A welding robot carries its wire reel on the side of its turning body. Please design the support.

Datum is the machined pad on the body. Its four M8 threads form a pattern 56 mm wide and 40 mm high. The reel's axis is level, square to the pad and 247 mm above the pattern's centre. The reel's axle is held by one M10 screw from behind. The spool is 300 mm across and lies 22 to 122 mm out from the pad. Wire comes off a coil whose radius shrinks from 134 to 100 mm, and enters a conduit coupling with an M14 thread; this should look along the coil's tangent, up and back at 45°.

Spool and hub weigh 17 kg. The body turns at 240°/s with the spool's centre 240 mm from its axis. The spool should not sway by more than 2 mm. Total: 1,200 a year.

One bent plate can carry both the axle and the wire guide, which keeps them in line. I use 8 mm S235, laser-cut, bent once and powder-coated.

The main arm is 84 mm wide. The spool's weight bends it with 17 × 9.81 × 0.068 = 11 N m, and turning throws the spool outward with 17 × 4.19² × 0.24 = 72 N. At the upper screws that makes 28 N m, or about 39 MPa across their holes. Sway decides the thickness: the two loads move the axle about 0.8 mm. A 5 mm plate would give about 3 mm.

A second arm reaches back past the spool, and its 36 mm wide end is bent up on a 9 mm radius. The 14.2 mm guide hole there is 72 mm from the pad, the middle of the spool's width. It lies 117 mm off the axle line, the radius of a half-used coil, so the wire bends little whether the spool is full or nearly empty.

CAD program (FreeCAD, mm):

```python
"""Reel stand.

The origin is where the reel's axis meets the plane of the pad's face. z points out from the body, x forward and down at 45 degrees,
y back and down; the middle of the pad's four threads lies 247 mm straight below, at x = y = 174.7.
REEL_AT and the height 234 are places in the robot's own frame.
"""

import math
import FreeCAD as App
import Part
from FreeCAD import Vector

CLEARANCE = {3: 3.4, 4: 4.5, 5: 5.5, 6: 6.6, 8: 9, 10: 11, 12: 14, 16: 18}
BEND_RADIUS = 9  # in plate


def polar(r, angle):
    return r * math.cos(math.radians(angle)), r * math.sin(math.radians(angle))


def grid(dx, dy, x=0, y=0):
    return [(x + i * dx / 2, y + j * dy / 2) for i, j in ((-1, -1), (1, -1), (1, 1), (-1, 1))]


def outline(corners):
    """A face through corners (x, y) or (x, y, radius)."""
    points, turns = [Vector(c[0], c[1], 0) for c in corners], []
    for k, (p, corner) in enumerate(zip(points, corners)):
        r = corner[2] if len(corner) > 2 else 0
        if not r:
            turns.append((p,))
            continue
        a = (points[k - 1] - p).normalize()
        b = (points[(k + 1) % len(points)] - p).normalize()
        half = a.getAngle(b) / 2
        middle = (a + b).normalize()
        turns.append((p + a * (r / math.tan(half)), p + middle * (r / math.sin(half) - r), p + b * (r / math.tan(half))))
    edges = []
    for before, turn in zip(turns[-1:] + turns, turns):
        if (turn[0] - before[-1]).Length > 1e-6:
            edges.append(Part.LineSegment(before[-1], turn[0]).toShape())
        if len(turn) > 1:
            edges.append(Part.Arc(*turn).toShape())
    return Part.Face(Part.Wire(edges))


def bent_flange(placement, thickness, leg, width, radius=BEND_RADIUS):
    """A square bend and its leg: the sheet arrives along the placement's x between y = 0 and thickness, and turns toward +y."""
    r = radius + thickness
    profile = outline([(0, 0), (r, 0, r), (r, r + leg), (radius, r + leg), (radius, thickness, radius), (0, thickness)])
    return profile.extrude(Vector(0, 0, width)).transformed(placement.toMatrix())


def turned_by(points, angle):
    c, s = polar(1, angle)
    return [(p[0] * c - p[1] * s, p[0] * s + p[1] * c, *p[2:]) for p in points]


UNION_HOLE = 14.2
REEL_AT, REEL_TILT, STAND_THICKNESS = (-20, 481), 45, 8
STAND_SCREWS = turned_by(grid(56, 40, 0, REEL_AT[1] - 234), -REEL_TILT)
STAND_ARM = 160
STAND_LEG = 76
SPOOL_Z = (22, 122)
STAND_FOOT = turned_by([(-42, 282, 8), (42, 282, 8)], -REEL_TILT)
GUIDE_EDGES = (99, 135)
STAND_OUTLINE = [(-STAND_ARM, GUIDE_EDGES[1]), (40 - STAND_ARM, GUIDE_EDGES[1], 20), (-18, 41, 20), *STAND_FOOT, (0, -59, 30), (28 - STAND_ARM, GUIDE_EDGES[0], 20), (-STAND_ARM, GUIDE_EDGES[0])]
GUIDE = Vector(-STAND_ARM - BEND_RADIUS - STAND_THICKNESS, sum(GUIDE_EDGES) / 2, sum(SPOOL_Z) / 2)

plate = outline(STAND_OUTLINE).extrude(Vector(0, 0, STAND_THICKNESS))
flange = bent_flange(
    App.Placement(Vector(-STAND_ARM, GUIDE_EDGES[0], 0), App.Rotation(Vector(-1, 0, 0), Vector(0, 0, 1), Vector(0, 1, 0), "ZXY")),
    STAND_THICKNESS, STAND_LEG, GUIDE_EDGES[1] - GUIDE_EDGES[0])

holes = [Part.makeCylinder(CLEARANCE[8] / 2, STAND_THICKNESS, Vector(x, y, 0)) for x, y in STAND_SCREWS]
holes.append(Part.makeCylinder(CLEARANCE[10] / 2, STAND_THICKNESS))
holes.append(Part.makeCylinder(UNION_HOLE / 2, STAND_THICKNESS, GUIDE, Vector(1, 0, 0)))

result = plate.fuse(flange).removeSplitter().cut(holes)
Part.show(result)
```
